This is the side wall of the rearmost bay of a fertilizer box, on the side that carries a walkway. 150 a year.

Datum: the middle of the panel's lower edge, x toward the rear, heights upward.
- Cross walls stand at both ends, with faces 2,435.5 apart. The panel is welded between them.
- The top is at 1,140. A hopper sheet laps inside the lowest 40.
- Walkway: M12 bolts at x = −1,187, 1,123 and 1,187, at heights 340 and 620. The brackets need a flat outer face.
- Rear lamp: M8 bolts at x = 1,089, heights 60 and 86.
- Tarp bows: M8 bolts in pairs 44 apart, centred on x = ±305 and ±915, at height 1,118. They pass through a vertical face 95 inboard of the wall.

Granules press outward with about 4.5 kPa at the foot, falling to nothing at the top. The mid-bay divider will be trimmed to your profile. Expect corrosive dust and rain. Keep it light.

A flat sheet 2.4 m long would bulge under the granules, so the stiffness has to come from folds. I use 2.5 mm 304 stainless, laser-cut and bent on the press brake.

The top edge has no wall above to hold it. It turns inward as a 95 wide rim with a lip reaching 45 below the top. The lip is also the vertical face that the tarp bows need, and it carries their eight 9 mm holes.

A V rib runs the full length at a height of 712. It is 28 deep and 68 wide and is pressed inward, so the outside stays flat for the walkway. It starts 58 above the upper row of walkway bolts.

Those six holes are 13.5 for M12, which leaves some play for brackets that span two panels. The lamp gets two 9 mm holes. All holes are cut in the flat blank and lie clear of the bends.

The part in CadQuery (millimetres):

```python
"""Rear panel. The brief's datum, the middle of the lower edge, is at x = 0, z = 1700; y points inward from the wall's middle plane."""

import cadquery as cq

BAY = 2438
TOP = 2840
EAVE = 1700
SHEET = 2.5
HALF = BAY / 2
INNER = HALF - SHEET / 2
RIM = 95
RIM_LIP = 45
RIB_HALF = 34
RIB_DEEP = 28
SIDE_RIB = 428
CATWALK_Z, CATWALK_GAP, LAMP_IN, LAMP_Z = (2040, 2320), 64, 130, (1760, 1786)
BOW_X = (305, 915)


def bend_radius(t):
    return t * (1 if t < 3 else 1.25 if t < 6 else 1.5)


def bent(points, t, length):
    """Sheet folded along this middle line of (y, z) points, centred on x = 0."""
    line = cq.Wire.makePolygon([cq.Vector(0, y, z) for y, z in points])
    path = line.fillet(bend_radius(t) + t / 2)
    y, z = points[0]
    return cq.Workplane("XY", origin=(0, y, z)).rect(length, t).sweep(path)


def drilled(piece, d, y, points, depth=10):
    """The piece with holes through these points."""
    pins = (
        cq.Workplane("XZ", origin=(0, y, 0))
        .pushPoints(points)
        .circle(d / 2)
        .extrude(depth / 2, both=True)
    )
    return piece.cut(pins)


def rib(depth):
    return [(0, TOP - depth - RIB_HALF), (RIB_DEEP, TOP - depth), (0, TOP - depth + RIB_HALF)]


SEAM_BOLT = HALF - CATWALK_GAP / 2
bolts = (-SEAM_BOLT, SEAM_BOLT - CATWALK_GAP, SEAM_BOLT)
lamps = [HALF - LAMP_IN]

top = TOP - SHEET / 2
panel = bent([(0, EAVE), *rib(SIDE_RIB), (0, top), (RIM, top), (RIM, TOP - RIM_LIP)], SHEET, 2 * INNER)
bows = [(s * x + dx, TOP - 22) for s in (-1, 1) for x in BOW_X for dx in (-22, 22)]
panel = drilled(panel, 9, RIM, bows)
panel = drilled(panel, 9, 0, [(x, z) for x in lamps for z in LAMP_Z])

result = drilled(panel, 13.5, 0, [(x, z) for x in bolts for z in CATWALK_Z])
```
